We need something to close the gap between a robot's fixed base drum and the turret that turns on it. The drum's rim is a flat, milled iron face, 301 mm inside and 317 mm outside. The turret's skirt runs 2 mm above it, also flat and milled, from 304 to 320 mm across, on the same axis. It swings ±170° at up to 198°/s.

Welding spatter, grinding dust and splashed water come from outside; cables lie within. The arm has to pass IP54. There is no lubrication here and no load apart from the seal's own pressure. The turret is lowered from above after your part is in place. We build 300 robots a year.

The seal must bridge 2 mm between two milled faces and rub at up to 3.46 rad/s × 0.158 m = 0.55 m/s, dry. A rubber lip would want a smooth track and grease, and there is neither. Felt runs dry on a milled face and holds back dust.

It is a plain flat ring, 3 mm thick, so the skirt squeezes it by 1 mm and it still touches when the faces aren't quite parallel. The bore is 302 mm and the outside 316 mm, which keeps it half a millimetre within both edges of the rim. That leaves a band 7 mm wide, stuck to the drum so that only its upper face slides.

A steel-rule die cuts it in one stroke, and such a die is cheap enough for 300 a year. Felt can soak up water, so the splash test has to prove this joint.

The part in CadQuery (millimetres):

```python
"""Felt ring. Stuck on the drum's rim."""

import cadquery as cq

DRUM_D = 320
DRUM_WALL = 9
FELT_RING, FELT = (DRUM_D - 2 * DRUM_WALL, DRUM_D - 4), 3

bore, outside = FELT_RING

felt = cq.Workplane("XY").circle(outside / 2).circle(bore / 2).extrude(FELT)

result = felt
```
